Children plug these pegs into a toy robot's program ring, over and over and without tools, to mark the steps where it drives backwards; each robot has seven, which makes 700,000 a year. Measured from the ring's axis and middle plane, the seat is a flat face at 3 mm, bounded inside by a rib of 37 mm radius, with 2 mm holes at 39.3 mm radius every 9 degrees and, halfway between them, slots 2.8 mm long radially and 1.5 mm wide whose walls close in by 3 degrees; holes and slots are 4.5 mm deep. A lever's beak passes at 5 to 7.2 mm from the middle plane and must be pushed out to 46 mm radius with a few newtons, and pegs may stand in neighbouring places.

A plain push fit would wear loose with repeated use, so the peg is a small spring clip. Acetal suits that, and it slides well under the beak.

A 1.95 mm pin enters the hole. Beside it a tongue, 0.9 mm thick and 2.2 mm wide, enters the next slot. At their tips the pin and tongue are about 0.2 mm too close for the wall between hole and slot, so they pinch it. The slot's sloping wall bends the tongue gradually as the peg goes in. Both reach 4.2 mm down and stay clear of the bottom.

The head and its hollow are turned together by 0.5 degrees about the ring's axis toward the tongue. If the head were centred on the hole, its flank would end above the middle of the slot, and only 0.58 mm of the tongue's 0.9 mm would join the head. Bent by 0.2 mm, the tongue takes about 3 N at its tip, which would make about 100 MPa in that root, and acetal yields at about 65 MPa. With the head turned, the tongue joins it with its full thickness, at about 43 MPa, and the gaps between neighbouring heads stay the same.

The head is a sector from the rib out to 46 mm radius, which is the cam surface. It spans 8.8 of the 9 degrees, so pegs in a row almost close up and the beak does not drop between them. It ends 7.15 mm from the middle plane and so covers nearly the beak's whole width. A hollow from below leaves a 1 mm roof and keeps sink marks off the cam surface. The block over the pin and tongue stays solid, 3.35 mm thick between rib and hollow, and may sink a little, which does no harm there.

The part in CadQuery (millimetres):

```python
"""Reverse peg. Its pin enters a hole; the tongue beside it springs against the sloping wall of the next slot."""

import math
import cadquery as cq

DRAFT = 0.6
NIP = 0.2  # what is plugged again and again is a clip, moulded so much closer than what it grips
LEAD_IN = 0.3


def polar(r, angle):
    return r * math.cos(math.radians(angle)), r * math.sin(math.radians(angle))


PLACES = 40
STEP = 360 / PLACES
RIB_R = 37
TRACK_R = 39.3
RIB_X = 7.85
RIM_X = 3
TRACK_PIN = 2
TRACK_SLOT = (2.8, 1.5)
REVERSE_R = 46


def level(angle=0):
    """The underside of the head, turned about the main axis."""
    return cq.Workplane("XY").transformed(offset=(0, 0, RIM_X), rotate=(0, 0, angle))


half, near = STEP / 2 - 0.1, (NIP - TRACK_SLOT[1]) / 2
inner = RIB_R + 0.05
turn = 0.5  # turned toward the tongue, so that the tongue joins it with its full thickness

head = (
    level(turn)
    .moveTo(*polar(REVERSE_R, -half))
    .threePointArc((REVERSE_R, 0), polar(REVERSE_R, half))
    .lineTo(*polar(inner, half))
    .threePointArc((inner, 0), polar(inner, -half))
    .close()
    .extrude(RIB_X - 0.7 - RIM_X, taper=DRAFT)
    .faces(">Z")
    .chamfer(LEAD_IN)
)
pocket = (
    level(turn)
    .center(REVERSE_R - 3.3, 0)
    .rect(4.6, 4.7)
    .extrude(RIB_X - 1.7 - RIM_X, taper=DRAFT)
)

# A pin with a lead-in; a long one tapers as the pocket does that it is pushed into.
pin = (
    level()
    .center(TRACK_R, NIP / 2)
    .circle((TRACK_PIN - 0.05) / 2)
    .extrude(-1.2 - RIM_X, taper=DRAFT)
    .faces("<Z")
    .chamfer(LEAD_IN)
)
tongue = (
    level(STEP / 2)
    .center(TRACK_R, near + 0.9 / 2)
    .rect(2 * 1.1, 0.9)
    .extrude(-1.2 - RIM_X)
    .faces("<Z")
    .chamfer(0.2)
)

result = head.cut(pocket).union(pin).union(tongue)
```
